We need the plate that joins a small gripper's motor to its gripping head and carries the whole unit on a robot's adapter plate.

Behind it is the motor: 42 mm square, 53.5 mm across its turned corners, with a pilot 21.97 mm in diameter and 2 mm high. Four M3 screws on a 31 mm square come through the motor and enter the plate by 3.3 mm.

In front is a 36 mm round head. Its three M3 screws, 14.5 mm from the axis at 60, 180 and 300°, enter by 4 mm. A 2 mm dowel at 0° on the same radius enters by 2 mm and only sets the angle. A guide ring with a spigot of 22.05 by 3 mm is pressed in on the axis.

The adapter plate's M3 screws also come from in front, on the same 31 mm square, up to 3 mm deep. The head or the motor can pull away with 340 N. Keep it light. 2,000 a year.

Two sets of M3 screws meet on one 31 mm square, so I let them share four threaded through holes. Entries of 3.3 and 3 mm with 0.7 between the tips set the thickness at 7 mm. The motor's pull is 340 / 4 = 85 N per screw, which is light for M3 in aluminium at that depth.

One 22 mm through bore takes the motor's pilot from behind and the guide ring from in front, so the two share an axis. They fill 5 of the 7 mm and cannot touch. Both ends have a 0.3 mm lead-in.

The dowel only sets the angle, so its hole is 2.2 mm and doesn't fight the ring for the centre. The 31 mm holes are countersunk to 3.4 mm in front, where users start their screws.

I mill it from 6061 plate, with the bore and all holes in one set-up. The outline follows the motor's, with 0.2 mm chamfers.

The part in FreeCAD (millimetres):

```python
"""Flange."""

import math

import FreeCAD as App
import Part
from FreeCAD import Vector

FRAME = 42
CAP_ROUND = 53.5  # motor and flange across their corners
CAP_BLEND = 1
TIE_PITCH = 31  # NEMA 17 hole square
PILOT_D = 22  # NEMA 17 pilot
LEAD_IN = 0.3
EDGE = 0.2
JAWS = 3
BETWEEN = 180 / JAWS  # screws stand halfway between the jaws
M3 = 3
TIE_SINK = 3.4
DOWEL_CLEAR = 2.2
FLANGE_T = 7
BODY_SCREW_R = 14.5


def frame_outline(across_corners, blend):
    flat = FRAME / 2
    r = across_corners / 2
    # centre of the blend between the flat at +x and the round corner
    x = flat - blend
    y = math.sqrt((r - blend) ** 2 - x**2)
    half = math.atan2(y, x) / 2
    mid_x = x + blend * math.cos(half)
    mid_y = y + blend * math.sin(half)
    k = r / (r - blend)
    corner = [
        Vector(flat, y, 0),
        Vector(mid_x, mid_y, 0),
        Vector(x * k, y * k, 0),
        Vector(r / math.sqrt(2), r / math.sqrt(2), 0),
        Vector(y * k, x * k, 0),
        Vector(mid_y, mid_x, 0),
        Vector(y, flat, 0),
        Vector(-y, flat, 0),
    ]
    edges = []
    for i in range(4):
        turn = App.Rotation(Vector(0, 0, 1), 90 * i)
        p = [turn.multVec(v) for v in corner]
        edges += [
            Part.Arc(p[0], p[1], p[2]).toShape(),
            Part.Arc(p[2], p[3], p[4]).toShape(),
            Part.Arc(p[4], p[5], p[6]).toShape(),
            Part.LineSegment(p[6], p[7]).toShape(),
        ]
    return Part.Face(Part.Wire(edges))


def tie_places():
    p = TIE_PITCH / 2
    return [Vector(x, y, 0) for x in (-p, p) for y in (-p, p)]


def between_jaws(radius):
    angles = [math.radians(BETWEEN + i * 360 / JAWS) for i in range(JAWS)]
    return [Vector(radius * math.cos(a), radius * math.sin(a), 0) for a in angles]


flange = frame_outline(CAP_ROUND, CAP_BLEND).extrude(Vector(0, 0, FLANGE_T))
rims = [e for e in flange.Edges if e.BoundBox.ZLength < FLANGE_T / 2]
flange = flange.makeChamfer(EDGE, rims)

# takes the NEMA 17 pilot and the guide ring
flange = flange.cut(Part.makeCylinder(PILOT_D / 2, FLANGE_T))
pilot_rims = [
    e
    for e in flange.Edges
    if isinstance(e.Curve, Part.Circle) and abs(e.Curve.Radius - PILOT_D / 2) < 1e-6
]
flange = flange.makeChamfer(LEAD_IN, pilot_rims)

holes = []
for p in tie_places():
    # the motor's screws from behind, the adapter plate's from in front
    holes.append(Part.makeCylinder(M3 / 2, FLANGE_T, p))
    # 90 degree countersink
    holes.append(Part.makeCone(0, TIE_SINK / 2, TIE_SINK / 2, p + Vector(0, 0, FLANGE_T - TIE_SINK / 2)))
for p in between_jaws(BODY_SCREW_R):
    holes.append(Part.makeCylinder(M3 / 2, FLANGE_T, p))
holes.append(Part.makeCylinder(DOWEL_CLEAR / 2, FLANGE_T, Vector(BODY_SCREW_R, 0, 0)))
flange = flange.cut(holes).removeSplitter()

result = flange
Part.show(result)
```
